- Turns a small wind turbine to face the wind; the rotor's plane is about 158 mm ahead of the yaw axis.
- Datum: where the yaw and rotor axes cross; positions are (aft, up) in mm.
- The nacelle's tail has an upright slot, 3.5 mm wide, from 100 to 176 mm aft, and is 108 mm high at its end.
- M6 screws cross the slot at (124, 36), (124, -36) and (156, 0).
- A fixed post, 76 mm across, rises on the yaw axis from 213 mm up; the nacelle's neck below it is up to 108 mm across.
- Everything that turns must stay within 880 mm of the datum.
- Worst load: a 20 m/s gust from the side, about 70 N.
- Salt air. 6 a year.

The vane must outweigh the rotor's pull off the wind, so area far behind the yaw axis counts. This one has 0.24 m², centred 336 mm aft, about twice as far out as the rotor is ahead.

Most of the area stands above the nacelle, up to 578 mm, clear of the nacelle's wake. The leading edge slopes back and stays well clear of the post. The farthest corner is about 725 mm from the datum, inside the limit.

It is a flat plate of aluminium 5052, 3 mm thick, laser cut and painted. In the side gust, 70 N acts 160 mm behind the nacelle's end and 163 mm above the rotor's axis. If only the 108 mm held there resists, the bending stress is 11,200 / 162 = 69 MPa, and the twist adds a shear of 11,400 / 324 = 35 MPa. Together they count as √(69² + 3 × 35²) = 92 MPa, about half the yield of 5052-H32, so it is safe. Three 6.6 mm holes in a triangle hold it against twisting in the slot. The outer corners are rounded.

The model, in build123d:

```python
"""Tail vane, laid flat: x runs aft and y up from the datum, and the thickness runs from z = 0 to 3."""

from build123d import *

VANE_T, VANE_BOLTS = 3, [(124, 36), (124, -36), (156, 0)]
VANE = [(102, -70), (102, 84, 6), (84, 96, 8), (330, 578, 10), (443, 577, 10), (590, -50, 14), (256, -149, 14), (118, -143, 10)]


def rod(d, start, way, length):
    return Solid.make_cylinder(d / 2, length, Plane(start, z_dir=way))


def rounded_outline(corners):
    """A flat face through corners (u, v) or (u, v, radius)."""
    with BuildSketch() as outline:
        with BuildLine():
            Polyline(*[c[:2] for c in corners], close=True)
        make_face()
        for c in corners:
            if len(c) > 2:
                fillet(outline.vertices().sort_by_distance((*c[:2], 0))[0], c[2])
    face = outline.face()
    return face if face.normal_at().Z > 0 else -face


def bores(holes):
    cutters = []
    for h in holes:
        d, tip = h.get("ream", h["d"]), h["at"] + h["along"] * h["depth"]
        cutters.append(rod(d, h["at"], h["along"], h["depth"]))
        if h.get("tap_depth", h["depth"]) < h["depth"]:
            cutters.append(Solid.make_cone(d / 2, 0, 0.3 * d, Plane(tip, z_dir=h["along"])))
        if "countersink" in h:
            cutters.append(Solid.make_cone(h["countersink"] / 2 + 0.5, 0, h["countersink"] / 2 + 0.5, Plane(h["at"] - h["along"] * 0.5, z_dir=h["along"])))
        if "tap" in h:
            cutters.append(rod(h["tap"], h["at"], h["along"], h.get("tap_depth", h["depth"])))
    return cutters


outline = rounded_outline(VANE)
thickness = VANE_T
openings = [(x, z, 6.6) for x, z in VANE_BOLTS]
holes = ()

with BuildPart() as flat:
    with BuildSketch():
        add(outline)
        for x, y, d in openings:
            with Locations((x, y)):
                Circle(d / 2, mode=Mode.SUBTRACT)
    extrude(amount=thickness)
    if holes:
        add(bores(holes), mode=Mode.SUBTRACT)

result = flat.part
```
